Each of our adhesive valves has two shut-off needles, and we build 400 valves a year, so 800 needles.

Heights are from the seat, the sharp rim of a 4.2 mm hole in a stainless block. A packing seals on a 5 mm rod, and its gland ends 27 mm up. Above it an air cylinder's coupler takes hold. It has a T-slot that is open to the side: 6 mm wide and 2.6 mm high for a head, then 4 mm wide through a lip 1.9 mm thick. The slot's roof is 32.5 mm up when the valve is shut, and the stroke is 4 mm. Cylinder and seat are not exactly in line, so the needle must find its own centre.

The cylinder pushes with up to 400 N and pulls with up to 160 N. Filled adhesive at 40 bar flows past the point and wears it.

The point and the packing's track both wear, so the needle is 420 stainless: turned soft, hardened, then ground on shank and point.

The point is a cone of about 53° included angle. It meets the 4.2 mm rim 0.8 mm below the full shank and reaches 2 mm into the hole, so it centres itself as it closes.

At the top, a 2.5 mm high head and a 3 mm neck slide sideways into the coupler. Both have 0.5 mm of play on each side, so the needle follows its seat and not the cylinder. The neck is 2.5 mm long, 0.6 mm more than the lip. It ends 27.5 mm above the seat, so the groove never enters the packing, even when shut.

The neck is the weakest section, with 7.1 mm²: 400 N gives 57 MPa. A thread in place of the head would hold the needle stiffly and press it against one side of the seat.

CAD program (CadQuery, mm):

```python
"""Needle, point down. Z = 0 is its top end; the seat's rim is at Z = -32.5."""

import cadquery as cq

FRAME_TOP = -8
BLOCK_TOP = -90
SEAT_DOWN = 24
CYLINDER_HIGH = 62
ROD_OUT = 9
NEEDLE_D = 5
COUPLER = (10, 7, 2.5)
NEEDLE_HEAD = 2.5
NEEDLE_NECK = 3
PASSAGE = 4.2

NEEDLE_TOP = CYLINDER_HIGH + ROD_OUT + COUPLER[2]
NEEDLE_LONG = FRAME_TOP - NEEDLE_TOP - BLOCK_TOP + SEAT_DOWN
NEEDLE_GROOVE = (NEEDLE_NECK, -NEEDLE_HEAD - 2.5, -NEEDLE_HEAD)

root, low, high = NEEDLE_GROOVE

needle = (
    cq.Workplane("XZ")
    .polyline([
        (0, 0),
        (NEEDLE_D / 2, 0),
        (NEEDLE_D / 2, (NEEDLE_D - PASSAGE) - NEEDLE_LONG),
        ((PASSAGE - 2) / 2, -NEEDLE_LONG - 2),
        (0, -NEEDLE_LONG - 2),
    ])
    .close()
    .revolve(360, (0, 0), (0, 1))
    .faces(">Z").edges().chamfer(0.3)
)

groove = (
    cq.Workplane("XY", origin=(0, 0, low))
    .circle((root + 8) / 2)
    .circle(root / 2)
    .extrude(high - low)
)

result = needle.cut(groove)
```
